This propeller sits directly on the bell of a flooded motor and must give 50 N ahead at 3,800 rpm and 0.35 N·m, turning anticlockwise seen from the outlet; it also runs in reverse. Datum is the bell's closed rear face. The bell is 35 mm across and reaches 23 mm ahead; its face has two M3 threads 18 mm apart and, at right angles, two water holes 18 mm apart. The shaft's open retaining ring, 9 mm across, lies on that face and could spring off. Fixed fairings of 41 mm diameter end 24.5 mm ahead and begin again 3.5 mm behind, and the duct's bore is 78 mm. Sea water with some sand, 200 a year.

For 50 N through a ring between 41 and 76 mm, water must leave at about √(50 / (1,025 × 0.0032)) = 3.9 m/s. A pitch of 70 mm at 3,800 rpm advances 4.4 m/s, which leaves some slip. Three left-handed, cambered blades reach 76 mm, 1 mm short of the duct.

The hub is a cup of 41 mm, in line with the fairings and 1 mm clear of each. Its 35.3 mm bore slips over the bell, and two M3 screws hold it. Two 4 mm holes pass on the cooling water. The 10.4 mm hole in the middle surrounds the retaining ring, so the ring cannot leave its groove.

Each blade carries 17 N about 9.5 mm out from the hub. On a foil-shaped root 23 mm wide and 2.8 mm thick that is roughly 10 MPa, low for PA12. Twisted blades over a deep cup print without tooling, and tumbling smooths them.

The part in CadQuery (millimetres):

```python
"""Left propeller. z runs from the duct's inlet, z = 0, toward its outlet; the bell's closed rear face lies at z = 31."""

import math
import cadquery as cq

SIDES = (-1, 1)  # left and right; front and rear
CLEAR = {2: 2.4, 2.5: 2.9, 3: 3.4, 4: 4.5, 5: 5.5, 6: 6.6, 10: 10.2, 12: 12.2}
NOZZLE_L = 46
HUB_R = 20.5
PROPELLER_R = 38
PROPELLER_PITCH = 70
BLADE = [(16, 20, 3), (24, 26, 2.6), (32, 29, 2.1), (PROPELLER_R + 1, 22, 1.5)]  # radius, chord, thickness
FOIL, CAMBER, TRAILING_EDGE = [(0.03, 0.3), (0.12, 0.75), (0.35, 1), (0.7, 0.65), (1, 0)], 0.04, 0.7  # shares of the chord and of the swell
BASE_Z = (-6, 6.5)
ROTOR_Z = (8, 31)
ROTOR_D = 35
HUB_SCREW_X = 9
HUB_T = 2.5


def foil(plane, chord, thick, hand):
    """A cambered section with a round nose. Its back faces the inlet."""
    def side(sign):
        return [(hand * chord * (s - 0.5), CAMBER * chord * (0.5 - 4 * s * (1 - s)) + sign * (TRAILING_EDGE + (thick - TRAILING_EDGE) * swell) / 2) for s, swell in FOIL]

    skin = [*reversed(side(1)), (-hand * chord / 2, CAMBER * chord / 2), *side(-1)]
    return cq.Workplane(plane).spline(skin).close().val()


hand = -1

sections = []
for r, chord, thick in BLADE:
    angle = hand * math.atan(PROPELLER_PITCH / (2 * math.pi * r))
    plane = cq.Plane(origin=(r, 0, NOZZLE_L / 2), xDir=(0, math.cos(angle), math.sin(angle)), normal=(1, 0, 0))
    sections.append(foil(plane, chord, thick, hand))
blade = cq.Workplane(obj=cq.Solid.makeLoft(sections)).intersect(
    cq.Workplane("XY").circle(PROPELLER_R).extrude(NOZZLE_L)
)

rotor_space = (
    cq.Workplane("XZ")
    .polyline([(0, BASE_Z[1]), (ROTOR_D / 2 + 1.7, BASE_Z[1]), (ROTOR_D / 2 + 0.15, ROTOR_Z[0]), (ROTOR_D / 2 + 0.15, ROTOR_Z[1]), (0, ROTOR_Z[1])])
    .close()
    .revolve(360, (0, 0), (0, 1))
)

hub_top = ROTOR_Z[1] + HUB_T
part = cq.Workplane("XY", origin=(0, 0, hub_top)).circle(HUB_R).extrude(BASE_Z[1] + 1 - hub_top)
for angle in (60, 180, 300):
    part = part.union(blade.rotate((0, 0, 0), (0, 0, 1), angle))

result = (
    part.cut(rotor_space)
    .pushPoints([(s * HUB_SCREW_X, 0) for s in SIDES])
    .hole(CLEAR[3])
    .pushPoints([(0, s * HUB_SCREW_X) for s in SIDES])
    .hole(4)  # cooling water
    .pushPoints([(0, 0)])
    .hole(10.4)  # surrounds the shaft's ring, which then can't leave its groove
)
```
